- Closes the left rear quarter of a wafer robot's lift column, so that a fan can hold up to 60 Pa of suction inside.
- Datum: lift axis on the floor; x left, y to the rear, z up.
- Column: side face at x 131, y -75 to -55, with M5 threads at y -62, z 115, 295, 475 and 655. Its floor plate, z 14 to 28, has its edge at x 131 back to y 35, then slants to x 59, y 56; M5 at y -60 and 22, z 21.
- A rear channel fits over this part at x 61.5. Its M5 screws come from outside at y 69, z 40, 247, 454 and 661.
- The top cover's skirt hangs outside from x 132.7; M5 screws at y -45 and 24, z 679.5. Its deck lies at z 688.5.
- Sensor brackets inside reach x 130.5, y 15.25.
- Clean room, wiped with alcohol; 400 a year.

The cover carries almost nothing: 60 Pa x 0.2 m x 0.67 m = 8 N. Sheet of 5052-H32, 1.5 mm thick, is enough. It is laser-cut, bent twice and painted.

The first run lies flat on the column at x 131 and passes the sensor brackets with 0.5 mm to spare. At y 37 the sheet turns inward by 73.5° and follows the slanting floor edge. An equal bend the other way gives a short flange that points to the rear, and its outer face at x 61.5 is the seat for the channel. The two bends also stiffen a panel 673 mm tall.

Six 5.5 mm holes take the screws into the column. The channel and the skirt need threads in this part, but 1.5 mm of sheet holds fewer than two turns of M5 at 0.8 mm pitch. So there are six 6.4 mm holes for clinch nuts. The top edge stops at z 687, 1.5 mm under the deck.

The model, in build123d:

```python
"""Left rear cover. Here x points to the right, not to the left as in the brief, so the part lies at negative x."""

from build123d import *

CUT = Mode.SUBTRACT
CLEAR = {2: 2.4, 2.5: 2.9, 3: 3.4, 4: 4.5, 5: 5.5, 6: 6.6, 8: 9, 10: 11}
SHEET = 1.5


def grid(us, vs):
    return [(u, v) for u in us for v in vs]


HEAD_X = 131
SEAM_Y = -75
REAR_CORNER_Y, SPINE_X, SPINE_Y, REAR_Z = 37, 63, (58, 80), (14, 687)
LAND_SCREWS, FLOOR_SCREWS = grid([-62], [115, 295, 475, 655]), grid([-60, 22], [21])
REAR_SCREWS = LAND_SCREWS + FLOOR_SCREWS
SPINE_SCREWS = grid([69], [40, 247, 454, 661])
SKIRT_SCREWS = grid([-45, 24], [679.5])


def outline(corners):
    """A polygon through (u, v) or (u, v, radius)."""
    with BuildSketch() as sketch:
        with BuildLine():
            Polyline(*[c[:2] for c in corners], close=True)
        make_face()
        for u, v, radius in (c for c in corners if len(c) == 3 and c[2]):
            fillet(sketch.vertices().sort_by_distance((u, v, 0))[0], radius)
    return sketch.sketch if sketch.face().normal_at().Z > 0 else Sketch([-sketch.face()])


def folded(line, thickness):
    """The section of a sheet along its middle line, bent at an inside radius of one thickness."""
    points = [Vector(*p) for p in line]
    runs = [(b - a).normalized() for a, b in zip(points, points[1:])]
    faces = {1: [], -1: []}
    for point, before, after in zip(points, runs[:1] + runs, runs + runs[-1:]):
        mitre = Vector(-before.Y - after.Y, before.X + after.X) / (1 + before.dot(after))
        turn = before.cross(after).Z
        for side, face in faces.items():
            corner = point + mitre * (side * thickness / 2)
            face.append((corner.X, corner.Y, 0 if abs(turn) < 1e-6 else thickness * (1 if turn * side > 0 else 2)))
    return outline(faces[1] + faces[-1][::-1])


def on(axis, level, points):
    """Points (u, v) on the plane square to an axis: (y, z) for x, (x, z) for y, (x, y) for z."""
    return [{"x": (level, u, v), "y": (u, level, v), "z": (u, v, level)}[axis] for u, v in points]


def prism(sketch, axis, start, end, mode=Mode.ADD, draft=0):
    """Extrudes a sketch along an axis; with draft it narrows toward the end."""
    plane = {"x": Plane.YZ.offset(start), "y": Plane.XZ.offset(-start), "z": Plane.XY.offset(start)}[axis]
    way = Vector(on(axis, end - start, [(0, 0)])[0]).normalized()
    profile = plane * sketch
    body = extrude(profile, abs(end - start), dir=way, mode=Mode.PRIVATE if draft else mode)
    if draft:
        walls = [face for face in body.faces() if abs(face.normal_at().dot(way)) < 0.5]
        add(body.solid().draft(walls, Plane(plane.origin, z_dir=way), draft), mode=mode)


def drill(points, way, diameter, depth):
    with Locations(*[Plane(point, z_dir=way) for point in points]):
        Cylinder(diameter / 2, depth, align=(Align.CENTER, Align.CENTER, Align.MIN), mode=CUT)


def rear_line(inset=0.0):
    """The sheet's middle line in plan, or a line inside it, drawn at positive x; "side" mirrors it to the left."""
    x, spine = HEAD_X + SHEET / 2 - inset, SPINE_X - 1.5 * SHEET - inset
    return [(x, SEAM_Y + 0.5), (x, REAR_CORNER_Y - inset), (spine, SPINE_Y[0] - inset), (spine, SPINE_Y[1] - 3.5)]


CLINCH = {4: (5.4, 7.9), 5: (6.4, 8.7)}  # shank, body
side = -1

with BuildPart() as part:
    prism(folded([(side * x, y) for x, y in rear_line()], SHEET), "z", *REAR_Z)
    drill(on("x", side * HEAD_X, REAR_SCREWS), (side, 0, 0), CLEAR[5], SHEET)
    drill(on("x", side * HEAD_X, SKIRT_SCREWS) + on("x", side * (SPINE_X - 2 * SHEET), SPINE_SCREWS), (side, 0, 0), CLINCH[5][0], SHEET)

result = part.part
```
